This part goes under the load of a hand truck and is the base of its welded frame. We need 4,000 a year.

Measure from the floor, the middle plane and the uprights' axes. Two 30 mm uprights stand on it at ±193. Behind them, struts (±137, 20 high), lugs (±92, 20 high), bars (±63) and two screwed-on stops (±84 to ±132, up to 51 high) all need a vertical surface that also touches the uprights' backs. Each stop takes two M5 screws, at ±90 and ±126, 45 high. A 19 mm hinge tube, 350 long, turns in the corner between that surface and the load face.

Goods need at least 120 mm ahead of the uprights' fronts. The load is 2,450 N spread over it, or 1,280 N along its front edge. It stands in rain, and water mustn't collect in the uprights.

The vertical surface and the load face can be one piece of sheet with one fold, so I laser cut S355 and fold it on a press brake. It is powder coated with the frame.

It reaches 141 mm ahead of the uprights and is 420 wide. At 5 mm thick, 2,450 N at the middle of that reach gives 99 MPa on average. Beside the uprights it will be much more, which is why I don't go thinner.

The flange is 54 high, just above the stops. The inside radius of 9.5 is nearly twice the thickness, about as tight as this steel should be bent, and the hinge tube still lies in the corner.

The bend stops at ±178, where the uprights begin, so they stand against flat flange. The same cut-out opens part of each upright's foot and lets water out. Above it the flange runs on to ±193, the middle of the uprights' backs, for a weld. The front corners have a radius of 25, and the 5.5 mm screw holes are well clear of the bend.

The model, in OpenSCAD:

```openscad
// Toe plate.

$fn = 96;

POST_D = 30;
PLATE_W = 420;
PLATE_T = 5;
PLATE_CORNER = 25;
TOE_Y = -156;
HEEL_Y = POST_D / 2;
FLANGE_H = 54;
HEEL_R = 9.5;  // as tight as S355 of this thickness bends, and the hinge tube still lies in it
// the bend ends here, so that the uprights stand against the flange and drain
RELIEF_X = 178;
RELIEF_Y = HEEL_Y - HEEL_R;
RELIEF_R = 2;
BACK_Y = HEEL_Y + PLATE_T;
POST_X = 193;
CLIP_X = 108;
SCREW_PITCH = 36;
SCREW_Z = 45;
SCREW_HOLE = 5.5;  // for M5
SCREW_XS = [for (side = [-1, 1], k = [-1, 1]) side * CLIP_X + k * SCREW_PITCH / 2];

eps = 0.01;

// Arc about the centre of the bend, as [y, z] points
function bend(r, from, to, n = $fn / 4) = [
    for (i = [0 : n])
        let (a = from + (to - from) * i / n)
        [HEEL_Y - HEEL_R + r * cos(a), PLATE_T + HEEL_R + r * sin(a)]
];

module sheet() {
    rotate([90, 0, 90])
        linear_extrude(PLATE_W, center = true)
            polygon(concat(
                [[TOE_Y, 0]],
                bend(HEEL_R + PLATE_T, -90, 0),
                [[BACK_Y, FLANGE_H], [HEEL_Y, FLANGE_H]],
                bend(HEEL_R, 0, -90),
                [[TOE_Y, PLATE_T]]
            ));
}

// Waste outside a rounded corner whose tip is at the origin, towards +x and +y
module corner_waste(r) {
    translate([-r, -r, -eps])
        linear_extrude(PLATE_T + 2 * eps)
            difference() {
                square(r + eps);
                circle(r);
            }
}

module relief(x, height) {
    translate([x, RELIEF_Y, -eps])
        linear_extrude(height + eps)
            offset(r = RELIEF_R) offset(delta = -RELIEF_R)
                square([PLATE_W, FLANGE_H]);
}

difference() {
    sheet();

    for (side = [0, 1]) mirror([side, 0, 0]) {
        translate([PLATE_W / 2, TOE_Y, 0])
            mirror([0, 1, 0])
                corner_waste(PLATE_CORNER);

        relief(RELIEF_X, PLATE_T + HEEL_R);
        relief(POST_X, FLANGE_H + eps);  // the flange ends on the uprights' backs

        translate([PLATE_W / 2, RELIEF_Y, 0])
            corner_waste(RELIEF_R);
    }

    // screw holes
    for (x = SCREW_XS)
        translate([x, 0, SCREW_Z])
            rotate([-90, 0, 0])
                cylinder(d = SCREW_HOLE, h = 2 * BACK_Y);
}
```
